This single-use white plate holds 96 liquid samples while a reader measures their light from above; 1,000,000 are needed a year, each at most 50 g. Measured from the left and back edges of its 127.76 x 85.48 mm foot, well A1 is centred at 14.38 and 11.24 mm, with 12 by 8 wells at 9 mm pitch, each holding at least 330 microlitres; the flange is 6.1 mm high, the body above it 122.5 to 124.5 by 80.5 to 82.3 mm for lids and grippers, the rims 13.59 to 15.11 mm up and at most 0.76 mm above the stacking face, and the underside must accept plate tops up to 125.2 x 82.9 mm. It meets water and dilute ethanol at -20 to 60 °C, a 26 N squeeze mid-side, 25 N low on the flange, 50 N from a film roller, and 1000 x g with 200 microlitres a well.

Ninety-six accurate cups at a million a year point to one injection moulding. White-pigmented polystyrene reflects the light upward, and its 0.5% shrinkage helps hold the footprint.

A solid block would weigh about 60 g, so the wells are separate tubes with open pockets between them, which brings the plate to about 40 g. Bores tapering from 6.9 to 6.4 mm over 10.65 mm hold 370 microlitres and release from their pins. Webs tie the tubes together and stop 0.5 mm below the rims, leaving each rim free for film.

Twenty ribs, 0.7 mm thick at the deck, carry side loads from the 1.2 mm side wall and 1.5 mm flange into the well block. Their feet also rest on the lip of the plate below. A 125.4 x 83.1 mm recess, 1.5 mm deep, admits the largest top and thins only the flange's foot.

The spin hangs the well block on the ribs and deck, so that load needs a test.

The model, in build123d:

```python
"""Plate, with the origin at the middle of its foot: X to the right, Y to the back, Z up."""

from math import radians, tan
from build123d import *

HEIGHT = 14.1  # to the well rims, ANSI/SLAS 2
WALL = 1.2  # ledge, side wall and deck
DRAFT = 1
CORE_DRAFT = 0.5  # tubes, webs and ribs
ROOT_BEVEL = 0.25  # tubes and webs on the bottom panel
RIB_BEVEL = 0.15  # ribs on the walls, deck and outer wells
LENGTH, WIDTH = 127.76, 85.48
CORNER_R = 2.4
FLANGE_H = 6.1
FLANGE_T = 1.5  # bears a gripper or a nest's clip
FLANGE_EDGE_R = 0.6
BODY_L, BODY_W = 122.8, 81
BODY_CORNER_R = 1
INNER_CORNER_R = 0.5
CUT_CORNER = 5.5  # at the front right, shows which way round the plate lies
LIP_Z = 13.6
DECK_Z = 12.9
BLEND_R = 0.3
COLUMNS, ROWS, PITCH = 12, 8, 9
RIM_D = 8.1
MOUTH_D = 6.9
FLOOR_D = 6.4
WELL_DEPTH = 10.65  # 370 microlitres to the brim
FLOOR_R = 0.3
WEB_T = 0.8
WEB_Z = LIP_Z
PANEL_T = 1  # floor of the wells and pockets
BLOCK_MARGIN = 0.8  # inner frame wall, beyond the centres of the outer wells
OUTER_TUBE_D = 8.2  # outer wells under the deck
RIB_T = 0.7  # at the deck
GATE_SEAT_D, GATE_SEAT_DEPTH = 3, 0.9  # conical dimple that hides the gate mark
RECESS_L, RECESS_W = 125.4, 83.1
STACK_DEPTH = 1.5  # how far the plate below enters
STACK_LEAD = 0.5  # chamfer round the mouth
STACK_R = 0.2  # round the seat
STACK_SEAT = 4  # length of each rib that stands over the lip of the plate below
STACK_RAMP = 45  # degrees from upright, from the seat up to the bottom panel
FIELD_L, FIELD_W = (COLUMNS - 1) * PITCH, (ROWS - 1) * PITCH
FLOOR_Z = HEIGHT - WELL_DEPTH
PANEL_Z = FLOOR_Z - PANEL_T
CEILING_Z = DECK_Z - WALL
STANDING = (Align.CENTER, Align.CENTER, Align.MIN)
HANGING = (Align.CENTER, Align.CENTER, Align.MAX)


def lean(height, angle=DRAFT):
    """How far a drafted face moves in over a height."""
    return height * tan(radians(angle))


LIP_INSET = lean(LIP_Z - FLANGE_H)


def body_outline(inset, radius):
    """The body's plan with its cut corner, set in from its foot."""
    with BuildSketch() as outline:
        Rectangle(BODY_L, BODY_W)
        chamfer(outline.vertices().group_by(Axis.X)[-1].sort_by(Axis.Y)[0], CUT_CORNER)
        if inset:
            offset(amount=-inset, kind=Kind.INTERSECTION)
        fillet(outline.vertices(), radius)
    return outline.sketch


def hanging_block(length, width, depth):
    """A block under z = 0 that narrows downward: a rib, a pocket or the well block."""
    with BuildPart() as block:
        Box(length, width, depth, align=HANGING)
        draft(block.faces().filter_by(Plane.XY, reverse=True), Plane.XY, -CORE_DRAFT)
    return block.part


def tube(foot_z):
    """The outside of one well tube, from a height up to its rim."""
    height = HEIGHT - foot_z
    with BuildPart() as chimney, Locations((0, 0, foot_z)):
        Cone(RIM_D / 2 + lean(height, CORE_DRAFT), RIM_D / 2, height, align=STANDING)
    return chimney.part


def pocket():
    """The room between four tubes and their webs."""
    with BuildPart() as room:
        with Locations((0, 0, WEB_Z)):
            add(hanging_block(PITCH - WEB_T, PITCH - WEB_T, WEB_Z - FLOOR_Z))
        with GridLocations(PITCH, PITCH, 2, 2):
            add(tube(FLOOR_Z), mode=Mode.SUBTRACT)
        chamfer(room.edges().group_by(Axis.Z)[0], ROOT_BEVEL)
    return room.part


def well_bore():
    """One tapered, flat-bottom well, standing on its floor."""
    with BuildPart() as bore:
        Cone(FLOOR_D / 2, MOUTH_D / 2, WELL_DEPTH, align=STANDING)
        fillet(bore.edges().group_by(Axis.Z)[0], FLOOR_R)
    return bore.part


def gate_dimple(z):
    """The cone by which the bottom panel is dished upward at the gate"""
    with BuildPart() as dimple, Locations((0, 0, z)):
        Cone(GATE_SEAT_D / 2, 0, GATE_SEAT_DEPTH, align=STANDING)
    return dimple.part


def stacking_recess():
    """The step in the flange and ribs that takes the plate below, rests on its lip and clears its rims"""
    corner_r = CORNER_R - (LENGTH - RECESS_L) / 2
    with BuildPart() as recess:
        with BuildSketch():
            RectangleRounded(RECESS_L, RECESS_W, corner_r)
        extrude(amount=STACK_DEPTH, taper=DRAFT)
        fillet(recess.edges().group_by(Axis.Z)[-1], STACK_R)
        with BuildSketch():
            RectangleRounded(RECESS_L + 2 * STACK_LEAD, RECESS_W + 2 * STACK_LEAD, corner_r + STACK_LEAD)
        extrude(amount=2 * STACK_LEAD, taper=45)
        with BuildSketch(Plane.XY.offset(STACK_DEPTH)):
            Rectangle(RECESS_L - 2 * STACK_SEAT, RECESS_W - 2 * STACK_SEAT)
        extrude(amount=PANEL_Z - STACK_DEPTH, taper=STACK_RAMP)
    return recess.part


def ribs():
    """Blades along every second column and row, counted from the middle outward"""
    with BuildPart() as grid:
        with Locations([(side * (n + 0.5) * PITCH, 0) for side in (-1, 1) for n in range(0, COLUMNS // 2, 2)]):
            add(hanging_block(RIB_T, WIDTH, CEILING_Z))
        with Locations([(0, side * (n + 0.5) * PITCH) for side in (-1, 1) for n in range(0, ROWS // 2, 2)]):
            add(hanging_block(LENGTH, RIB_T, CEILING_Z))
    return grid.part


def frame_channel():
    """The ribbed channel between the outer walls and the well block, open downward"""
    ledge_z = FLANGE_H - WALL
    with BuildPart() as room:
        # Inside of the flange and of the side wall
        with BuildSketch():
            RectangleRounded(LENGTH - 2 * FLANGE_T, WIDTH - 2 * FLANGE_T, CORNER_R - FLANGE_T)
        extrude(amount=ledge_z, taper=DRAFT)
        with BuildSketch(Plane.XY.offset(ledge_z)):
            add(body_outline(WALL - lean(WALL), INNER_CORNER_R))
        extrude(amount=CEILING_Z - ledge_z, taper=DRAFT)
        fillet(room.edges().filter_by(Plane.XY).filter_by_position(Axis.Z, STACK_DEPTH, HEIGHT), BLEND_R)

        with Locations((0, 0, CEILING_Z)):
            # Well block, scalloped round the outer wells
            add(hanging_block(FIELD_L + 2 * BLOCK_MARGIN, FIELD_W + 2 * BLOCK_MARGIN, CEILING_Z), mode=Mode.SUBTRACT)
            with GridLocations(PITCH, PITCH, COLUMNS, ROWS):
                Cone(OUTER_TUBE_D / 2 - lean(CEILING_Z, CORE_DRAFT), OUTER_TUBE_D / 2, CEILING_Z,
                     align=HANGING, rotation=(0, 0, 45), mode=Mode.SUBTRACT)

            # Ribs from the flange and side wall to the outer wells
            add(ribs(), mode=Mode.SUBTRACT)
        chamfer([edge for edge in room.edges(Select.NEW) if edge.center().Z > STACK_DEPTH], RIB_BEVEL)
    return room.part


with BuildPart() as plate:
    # Flange
    with BuildSketch():
        RectangleRounded(LENGTH, WIDTH, CORNER_R)
    extrude(amount=FLANGE_H, taper=DRAFT)
    fillet(plate.edges().group_by(Axis.Z)[-1], FLANGE_EDGE_R)

    # Body, blended into the flange
    with BuildSketch(Plane.XY.offset(FLANGE_H)):
        add(body_outline(0, BODY_CORNER_R))
    extrude(amount=LIP_Z - FLANGE_H, taper=DRAFT)
    ledge = plate.faces().filter_by(Plane.XY).sort_by(Axis.Z)[1]
    fillet(ledge.inner_wires()[0].edges(), BLEND_R)

    # Deck, sunk inside a rounded lip that keeps drips in
    with BuildSketch(Plane.XY.offset(LIP_Z)):
        add(body_outline(WALL + LIP_INSET, INNER_CORNER_R))
    extrude(amount=DECK_Z - LIP_Z, mode=Mode.SUBTRACT)
    lip_inside = plate.faces().filter_by_position(Axis.Z, DECK_Z + BLEND_R, LIP_Z - BLEND_R)
    draft(lip_inside, Plane.XY.offset(LIP_Z), DRAFT)
    fillet(plate.edges().group_by(Axis.Z)[-1], BLEND_R)
    deck = plate.faces().filter_by(Plane.XY).sort_by(Axis.Z)[-2]
    fillet(deck.edges(), BLEND_R)

    # Underside, with the gate seat in the middle of the bottom panel
    add(frame_channel(), mode=Mode.SUBTRACT)
    add(stacking_recess(), mode=Mode.SUBTRACT)
    add(gate_dimple(PANEL_Z), mode=Mode.SUBTRACT)

    # Chimney wells, tied by a grid of webs; their flat rims take a sealing film
    web_foot = WEB_T + 2 * lean(WEB_Z - DECK_Z, CORE_DRAFT)
    with BuildSketch(Plane.XY.offset(DECK_Z)):
        Rectangle(FIELD_L + web_foot, FIELD_W + web_foot)
    extrude(amount=WEB_Z - DECK_Z, taper=CORE_DRAFT)
    with GridLocations(PITCH, PITCH, COLUMNS, ROWS):
        add(tube(DECK_Z))
        with Locations((0, 0, FLOOR_Z)):
            add(well_bore(), mode=Mode.SUBTRACT)

    # An open pocket between every four wells; the floor of the middle one rises over the gate seat
    with GridLocations(PITCH, PITCH, COLUMNS - 1, ROWS - 1):
        add(pocket(), mode=Mode.SUBTRACT)
    add(gate_dimple(FLOOR_Z))

result = plate.part
```
